Between two columns of drawers, a post ties the dresser's long bottom rail to its long top rail and holds the inner ends of four short drawer rails. One is needed in the front frame and one in the rear, so 12,000 a year.

Measured from the post's lower end, the long rails are 581 mm apart. The short rails are 20 mm thick and 43 mm high. They meet both sides of the post, centred at 186.5 and 394.5 mm, each with two 8 mm dowels standing out 10 mm, 8 mm above and below its centre. Each long rail takes 10 mm of one central 8 x 30 dowel. Drawers pass 16 mm to either side of the centreline at their widest. With drawers open and the top loaded, the post carries up to 500 N downward.

I make this a straight pine stick with the grain upright, planed to 24 x 20 mm, cut to 581 mm and bored. The 20 mm matches the rails, so the frame is flat on both faces.

The 24 mm width comes from the dowels. Those from left and right meet at the same heights, and two holes 10.5 mm deep leave 3 mm of wood between them. The post still clears each drawer by 4 mm at its widest.

At a pair of holes the section falls to 24 x 20 - 2 x 8 x 10.5 = 312 mm², so 500 N gives 1.6 MPa. Buckling as a pin-ended column would need about 4 kN.

The end holes are 20.5 mm deep, because a dowel in end grain needs the longer hold and the long rails take only 10 mm of it. The post is alike both ways up and serves front and rear.

The part in CadQuery (millimetres):

```python
"""Upright."""

import cadquery as cq

HEIGHT = 867
FOOT_H = 88
FACE_H = HEIGHT - FOOT_H
PANEL_T = 15
END_H = FACE_H - PANEL_T
RAIL_T = 20
RAIL_H = 91.5
DRAWER_RAIL_H = 43
UPRIGHT_W = 24
TOP_RAIL_Z = END_H - RAIL_H
UPRIGHT_L = TOP_RAIL_Z - RAIL_H
PITCH = 208
LEVELS = [RAIL_H + k * PITCH for k in range(3)]
DOWEL_D = 8
GLUE_ROOM = 0.5
SHALLOW = 10
DEEP = 20
DRAWER_RAIL_DOWELS = (-8, 8)
BOTH = (-1, 1)

DRAWER_RAIL_DOWEL_Z = [level - DRAWER_RAIL_H / 2 + z for level in LEVELS[1:] for z in DRAWER_RAIL_DOWELS]

upright = (
    cq.Workplane("XY")
    .box(UPRIGHT_W, RAIL_T, UPRIGHT_L, centered=(True, True, False))
    .faces("<Z").workplane().hole(DOWEL_D, DEEP + GLUE_ROOM)
    .faces(">Z").workplane().hole(DOWEL_D, DEEP + GLUE_ROOM)
)

for s in BOTH:
    dowel_holes = (
        cq.Workplane("YZ", origin=(s * UPRIGHT_W / 2, 0, 0))
        .pushPoints([(0, z - RAIL_H) for z in DRAWER_RAIL_DOWEL_Z])
        .circle(DOWEL_D / 2)
        .extrude(-s * (SHALLOW + GLUE_ROOM))
    )
    upright = upright.cut(dowel_holes)

result = upright
```
